This is the output shaft of a steering servo: it takes 5.9 N m from a 14-tooth pinion (module 0.7, shift +0.3, 17.15 mm away, teeth at z = 3.1 to 9.6) at 2.5:1, and passes it to a 30 mm arm with a 15-tooth, 8 mm spline and M3 screw, which also pulls sideways with 196 N. With z from its lower end, it turns on two 8 x 16 x 5 mm ball bearings, one on a fixed post inside it from z = 0 (480 N) and one round it from z = 13.7 (450 N), then passes an 8 x 1 mm O-ring and needs its spline from z = 21 to 27. From below, a slit blade 2.08 mm thick, on a 4 mm shaft and 0.4 mm off centre, reaches z = 8.95 and must turn with it without play, and a 2.5 mm stop pin stands 3 mm above its teeth at 9.2 mm radius; 20,000 a year.

Teeth, spline, off-centre slot and a bearing recess would take many cutting steps, so at 20,000 a year I mould the part in 16MnCr5 powder and sinter it.

The wheel has 35 teeth, 6 mm wide, which carry 5.9 / 0.01225 = 482 N. Their roots are moulded at R0.25 to lower the stress there. The lower bearing is pressed 0.012 mm tight into a recess under the wheel, so the bearings can stand 13.7 mm apart in little height. The upper one slides on a 7.992 mm journal.

The slot is 2 mm wide, so the slit blade springs shut in it without play. Its core runs on up the shaft to z = 14.4 to keep the walls even for sintering. The M3 thread comes in from the top.

At the spline's 6.9 mm root, torsion is 5,900 / 62 = 95 MPa. The part is hardened below the spline, ground at both bearing seats and nickel plated.

The model, in CadQuery:

```python
"""Output gear."""

import math
import cadquery as cq

LEAD_IN = 0.3  # chamfer at seats and pilots
DRAFT = 0.5
SKIN_DRAFT = 1  # degrees, of the core that runs on up the shaft


class Teeth:
    def __init__(self, module, count, shift, backlash):
        self.module = module
        self.count = count
        self.shift = shift
        self.backlash = backlash

    @property
    def tip_d(self):
        return self.module * (self.count + 2 + 2 * self.shift)

    @property
    def root_d(self):
        return self.module * (self.count - 2.5 + 2 * self.shift)


# the wheel gives up the shift that the pinion gains, so the centre distance is standard
OUTPUT_WHEEL = Teeth(0.7, 35, -0.3, 0.06)
PRESSURE_ANGLE, TOOTH_CHAMFER = 20, 0.15
BEARING_PRESS = 0.012
BEARING_SLIP = 0.008
BEARING_BORE, BEARING_D, BEARING_W = 8, 16, 5
SHOULDER_D = 9.6
RELIEF_D = 13.6
OUTPUT_HUB_D, OUTPUT_HUB_H, OUTPUT_W = 20.5, 3.3, 6
OUTPUT_FACE = OUTPUT_HUB_H + OUTPUT_W
OUTPUT_ROOT_R = 0.25  # the roots of its teeth are moulded round
OUTPUT_SHOULDER, OUTPUT_H, OUTPUT_FILLET = 13.7, 27.1, 0.5
SPLINE_TEETH, SPLINE_D, SPLINE_L, SPLINE_CHAMFER = 15, 7.95, 6.1, 0.4  # takes a 15-tooth 8 mm servo arm
SPLINE_Z = OUTPUT_H - SPLINE_L
SPLINE_ROOT_D, SPLINE_CREST, SPLINE_TROUGH, SPLINE_DRAFT = 6.9, 6, 5, 0.25  # crest and trough in degrees, and the draft
SHAFT_CORE_Z = 14.4  # the shaft is cored up to here, to keep its walls even
JOURNAL_D, RECESS_D, RECESS_H = BEARING_BORE - BEARING_SLIP, BEARING_D - BEARING_PRESS, 6.6  # the upper bearing slides on, the lower is pressed in
ARM_SCREW_D, ARM_SCREW_DEPTH, ARM_SCREW_SINK = 3, 7, 3.7  # M3 for the arm's screw
BLADE_SLOT_L, BLADE_SLOT_W, BLADE_SLOT_H, BLADE_Y = 5.6, 2, 2.6, 0.4  # drives the potentiometer; off centre, so that its blade enters one way only
STOP_PIN_D = 2.5
STOP_PIN_SUNK = 3
STOP_R = 9.2


def level(z):
    return cq.Workplane("XY", origin=(0, 0, z))


def lean(height, angle):
    """How far a drafted wall moves in over that height."""
    return height * math.tan(math.radians(angle))


def turned(profile):
    """The solid of a half section, given as (diameter, z) corners."""
    return (
        cq.Workplane("XZ")
        .polyline([(d / 2, z) for d, z in profile])
        .close()
        .revolve(360, (0, 0, 0), (0, 1, 0))
    )


def tooth_gaps(teeth, z0, z1, root_fillet):
    """The involute gaps of a spur gear that has a tooth on +x."""
    pressure = math.radians(PRESSURE_ANGLE)
    pitch_r, root_r, out_r = teeth.module * teeth.count / 2, teeth.root_d / 2, teeth.tip_d / 2 + 0.02
    base_r = pitch_r * math.cos(pressure)
    thickness = teeth.module * (math.pi / 2 + 2 * teeth.shift * math.tan(pressure)) - teeth.backlash

    def flank(r, side):
        roll = math.acos(min(base_r / r, 1))
        half_tooth = thickness / 2 / pitch_r + math.tan(pressure) - pressure - math.tan(roll) + roll
        angle = side * (math.pi / teeth.count - half_tooth)
        return r * math.cos(angle), r * math.sin(angle)

    # the flanks are radial below the base circle, where the root fillets meet them
    root_x, root_y = flank(root_r, 1)
    setback = root_fillet * math.tan((math.pi / 2 - math.atan2(root_y, root_x)) / 2)
    floor_y = root_y - setback
    reach = root_fillet / math.hypot(root_fillet, setback)
    mid_x, mid_y = root_x + root_fillet * (1 - reach), floor_y + setback * reach

    flank_r = root_r + setback
    radii = [flank_r + (out_r - flank_r) * k / 6 for k in range(7)]
    gap = (
        level(z0)
        .moveTo(root_x, -floor_y)
        .threePointArc((mid_x, -mid_y), flank(flank_r, -1))
        .spline([flank(r, -1) for r in radii])
        .lineTo(out_r + teeth.module, 0)
        .lineTo(*flank(out_r, 1))
        .spline([flank(r, 1) for r in reversed(radii)])
        .threePointArc((mid_x, mid_y), (root_x, floor_y))
        .close()
        .extrude(z1 - z0)
        .val()
    )
    return cq.Compound.makeCompound(
        [
            gap.rotate(cq.Vector(0, 0, 0), cq.Vector(0, 0, 1), (k + 0.5) * 360 / teeth.count)
            for k in range(teeth.count)
        ]
    )


def rim(teeth, z0, z1):
    """The chamfered outside of a toothed rim, from below upward."""
    d, c = teeth.tip_d, TOOTH_CHAMFER
    return [(d - 2 * c, z0), (d, z0 + c), (d, z1 - c), (d - 2 * c, z1)]


def output_outside():
    """Hub, toothed rim, shoulder and journal, from below upward."""
    hub = [(OUTPUT_HUB_D, 0), (OUTPUT_HUB_D + 2 * lean(OUTPUT_HUB_H, DRAFT), OUTPUT_HUB_H)]
    shoulder = [(SHOULDER_D + 2 * lean(OUTPUT_SHOULDER - OUTPUT_FACE, DRAFT), OUTPUT_FACE), (SHOULDER_D, OUTPUT_SHOULDER)]
    journal = [(JOURNAL_D, OUTPUT_SHOULDER), (JOURNAL_D, SPLINE_Z)]
    return [*hub, *rim(OUTPUT_WHEEL, OUTPUT_HUB_H, OUTPUT_FACE), *shoulder, *journal]


def blade_slot(z, height, taper=0.0, wider=0.0):
    return (
        level(z)
        .center(0, BLADE_Y)
        .slot2D(BLADE_SLOT_L + 2 * wider, BLADE_SLOT_W + 2 * wider)
        .extrude(height, taper=taper)
    )


def output_hollow():
    """The seat of the lower 688 bearing, the slot for the potentiometer's blade, and the core that runs on up the shaft"""
    seat = [(RECESS_D + 2 * LEAD_IN, 0), (RECESS_D, LEAD_IN), (RECESS_D, BEARING_W)]
    recess = (
        turned([(0, 0), *seat, (RELIEF_D, BEARING_W), (RELIEF_D, RECESS_H), (0, RECESS_H)])
        .faces(">Z")
        .edges()
        .fillet(OUTPUT_FILLET)
    )
    core_z = RECESS_H + BLADE_SLOT_H
    core = blade_slot(core_z, SHAFT_CORE_Z - core_z, SKIN_DRAFT).faces(">Z").edges().fillet(OUTPUT_FILLET)
    return (
        recess
        .union(blade_slot(RECESS_H, BLADE_SLOT_H))
        .union(blade_slot(RECESS_H, LEAD_IN, 45, LEAD_IN))
        .union(core)
    )


def spline():
    """Straight-sided serrations with a trough on +x, chamfered at the end."""
    pitch = 360 / SPLINE_TEETH
    tooth = [(SPLINE_ROOT_D, SPLINE_TROUGH / 2), (SPLINE_D, (pitch - SPLINE_CREST) / 2), (SPLINE_D, (pitch + SPLINE_CREST) / 2), (SPLINE_ROOT_D, pitch - SPLINE_TROUGH / 2)]
    corners = [
        (d / 2 * math.cos(math.radians(k * pitch + angle)), d / 2 * math.sin(math.radians(k * pitch + angle)))
        for k in range(SPLINE_TEETH)
        for d, angle in tooth
    ]
    end = [(SPLINE_D - 2 * SPLINE_CHAMFER, OUTPUT_H), (SPLINE_D + 2 * SPLINE_CHAMFER, OUTPUT_H), (SPLINE_D + 2 * SPLINE_CHAMFER, OUTPUT_H - 2 * SPLINE_CHAMFER)]
    return level(SPLINE_Z).polyline(corners).close().extrude(SPLINE_L, taper=SPLINE_DRAFT).cut(turned(end))


def output_moulding():
    gear = turned([(0, 0), *output_outside(), (0, SPLINE_Z)]).cut(
        tooth_gaps(OUTPUT_WHEEL, OUTPUT_HUB_H, OUTPUT_FACE, OUTPUT_ROOT_R)
    )
    for z in (OUTPUT_HUB_H, OUTPUT_FACE):
        gear = (
            gear.edges("%CIRCLE")
            .filter(lambda edge: len(edge.Vertices()) == 1 and abs(edge.Center().z - z) < 1e-4)
            .fillet(OUTPUT_FILLET)
        )
    gear = gear.union(spline()).cut(output_hollow())
    # hole for the stop pin, with its lead-in
    return (
        gear.copyWorkplane(level(OUTPUT_FACE))
        .pushPoints([(-STOP_R, 0)])
        .cskHole(STOP_PIN_D, STOP_PIN_D + 2 * LEAD_IN, 90, STOP_PIN_SUNK)
    )


result = (
    output_moulding()
    .copyWorkplane(level(OUTPUT_H))
    .pushPoints([(0, 0)])
    .cskHole(ARM_SCREW_D, ARM_SCREW_SINK, 90, ARM_SCREW_DEPTH)
)
```
